On the far side of a laser cutter's height axis we need a guard that keeps spatter and fingers from the rails and also holds three switches. 100 a year.

Datum: the front face of the carriage's back plate, its centreline and its mid-height. The plate has M5 threads 89 mm from the centreline, at heights −134, 0 and 134. A rail rib fills the space up to 75 mm out. The rails run from −165 to 146. Another plate closes the top at 168. The switches' target, the metal edge of the moving slide, is 80 mm out and lies 78 to 93 mm ahead of the datum face.

The M12 switches measure 26 mm from hexagon to tip, which must end 2 mm short of that edge. They belong at heights 42, 120 and 148. The guard may reach 140 mm forward. The carriage accelerates at 8 m/s², and each switch weighs 30 g.

A simple angle would hold the switches, but guard the rails from the side only. So this is a channel, with a lip in front of the slide's edge. It is 3 mm S235, laser-cut, folded twice and powder coated: stiff enough to hold the switches' gap, and not hurt by spatter.

The switches place it. With 26 mm from hexagon to tip and 2 mm of gap to an edge 80 mm out, the outer face has to be 108 mm from the centreline. The inner leg is 30 mm, so it ends at 78 mm, 3 mm from the rib, and its three 5.5 mm holes fall on the M5 threads.

The side wall reaches 102 mm forward, 9 mm past the slide's front. At 330 mm high it covers the rails' full length and stays about 3 mm below the top plate.

Between the wall's inner face, 105 mm out, and the slide's edge a plain angle would leave a 25 mm gap at the front, and a finger fits in. The 40 mm lip closes it: it ends 68 mm out, so it overlaps the slide by 12 mm, and leaves 6 mm to the slide's front (102 − 3 − 93), too little for a finger. Three 10 mm holes in the lip let the M5 screws, with their 8.5 mm heads, and the key through.

The lip does not cover the rails above and below the slide, and the guard's lower end is open, so a finger can still reach them there. The machine must therefore run only inside a closed laser fence, with door switches that cut the drives and the laser beam. Spatter gets in at the same places, and the fence does not stop that: the rails must be wiped clean and greased every week, with the drives off and this guard unscrewed and drawn off sideways.

The three 13 mm switch holes are 85 mm ahead of the back plate, on the middle of the slide's edge. The upper two are 28 mm apart, which leaves room for nuts 17 mm across flats. The nuts' corners reach 94.8 mm forward and the lip's bend begins at 95 mm, which sets the wall's depth. The holes' edges are 3.5 mm from that bend, so folding may draw them slightly oval; the nuts cover that.

CAD program (OpenSCAD, mm):

```openscad
// Far Z guard.

$fn = 96;

PLATE = 3.04;
BEND_RADIUS = 4;
CLEAR_5 = 5.5;
CLEAR_12 = 13;
Z_GUARD_DEPTH = 102;  // the lip passes 6 ahead of the slide, and its bend clears the switches' nuts
Z_GUARD_LIP = 40;
Z_GUARD_FOOT = 30;
Z_GUARD_HEIGHT = 330;
Z_GUARD_SCREWS = [-134, 0, 134];
Z_GUARD_IN = 19;
Z_GUARD_ACCESS = 10;  // lets an M5 cap screw's head through the lip
Z_SWITCHES = [for (z = [42, 120, 148]) [85, z]];
AHEAD = [0, 90, 0];
NEAR = [90, 0, 0];
eps = 0.01;

module holes(points, d, way, depth) {
    for (p = points)
        translate(p)
            rotate(way)
                translate([0, 0, -eps])
                    cylinder(d = d, h = depth + 2 * eps);
}

// One side of the bent metal, running on below the ends of the legs.
module bend_outline(inset, r) {
    offset(r = r)
        offset(delta = -r)
            translate([inset, -2 * Z_GUARD_LIP])
                square([Z_GUARD_DEPTH - 2 * inset, 2 * Z_GUARD_LIP - inset]);
}

module z_guard_section() {
    intersection() {
        difference() {
            bend_outline(0, BEND_RADIUS + PLATE);
            bend_outline(PLATE, BEND_RADIUS);
        }
        // the lengths of the two legs
        polygon([
            [0, 0],
            [0, -Z_GUARD_FOOT],
            [Z_GUARD_DEPTH / 2, -Z_GUARD_FOOT],
            [Z_GUARD_DEPTH / 2, -Z_GUARD_LIP],
            [Z_GUARD_DEPTH, -Z_GUARD_LIP],
            [Z_GUARD_DEPTH, 0]
        ]);
    }
}

// A channel beside the Z rails, with its outer face on y = 0 and a lip in front of the slide's edge.
module z_guard_blank() {
    difference() {
        linear_extrude(height = Z_GUARD_HEIGHT, center = true)
            z_guard_section();
        holes([for (z = Z_GUARD_SCREWS) [0, -Z_GUARD_IN, z]], CLEAR_5, AHEAD, PLATE);
        holes([for (z = Z_GUARD_SCREWS) [Z_GUARD_DEPTH - PLATE, -Z_GUARD_IN, z]], Z_GUARD_ACCESS, AHEAD, PLATE);
    }
}

difference() {
    z_guard_blank();
    holes([for (s = Z_SWITCHES) [s[0], 0, s[1]]], CLEAR_12, NEAR, PLATE);
}
```
